Design the side member of a patrol robot's welded steel frame. Two run fore and aft, 270 mm either side of the middle; we need 120 a year.

Lengths are from the robot's middle. Six cross tubes, 30 mm square, are welded to its inner face at ±230, ±350 and ±425; the outermost end flush with the rail. A steel floor lies on top, held by M6 screws from above at ±150 and ±350. A battery tray hangs underneath on M6 screws from below, at −18 and +182. Nobody can reach inside or behind the member once the frame is welded.

Worst load: half of a 100 kg body at three times its weight, 1,500 N, midway between the cross tubes at ±230. It lives under the body in road spray and is coated with the frame.

Six welds, six threads and 1,500 N over a 460 mm span call for a plain closed section. I saw it from 30 × 30 × 2 square tube in S235, which welds well and matches the cross tubes' height, so floor and tray each meet one flat plane. It is 880 mm long, to end flush with the outermost tubes.

The load gives 1,500 × 460 / 4 = 172 N m. Beside a screw hole about 1,450 mm³ of section modulus is left, so the stress is near 120 MPa against a yield of 235.

A 2 mm wall is too thin to tap for M6, and no nut can be held inside. So the rail has 9 mm holes for rivet nuts, set from outside: four in the top face and two in the bottom. Each hole goes through one wall only. The pattern suits both sides, so there is one rail and no left or right.

The part in build123d (millimetres):

```python
"""Rail."""

from build123d import *

RIVET_NUT = {4: (6, 8), 6: (9, 14)}  # hole, length of thread
TUBE, TUBE_WALL, TUBE_R = 30, 2, 4
RAIL_L = 880
FLOOR_SCREW_Y = (-350, -150, 150, 350)
TRAY_Y = 82
TRAY_SCREW_PITCH = 200


def box_tube(size, wall, r, length):
    """Square tube along X, about its middle."""
    with BuildPart() as tube:
        with BuildSketch(Plane.YZ):
            RectangleRounded(size, size, r)
            RectangleRounded(size - 2 * wall, size - 2 * wall, r - wall, mode=Mode.SUBTRACT)
        extrude(amount=length / 2, both=True)
    return tube.part


TRAY_SCREW_Y = [TRAY_Y + end * TRAY_SCREW_PITCH / 2 for end in (-1, 1)]

with BuildPart() as rail:
    add(box_tube(TUBE, TUBE_WALL, TUBE_R, RAIL_L))
    for places, face in ((FLOOR_SCREW_Y, 1), (TRAY_SCREW_Y, -1)):
        with Locations([(along, 0, face * TUBE / 2) for along in places]):
            Cylinder(RIVET_NUT[6][0] / 2, 3 * TUBE_WALL, mode=Mode.SUBTRACT)

result = rail.part
```
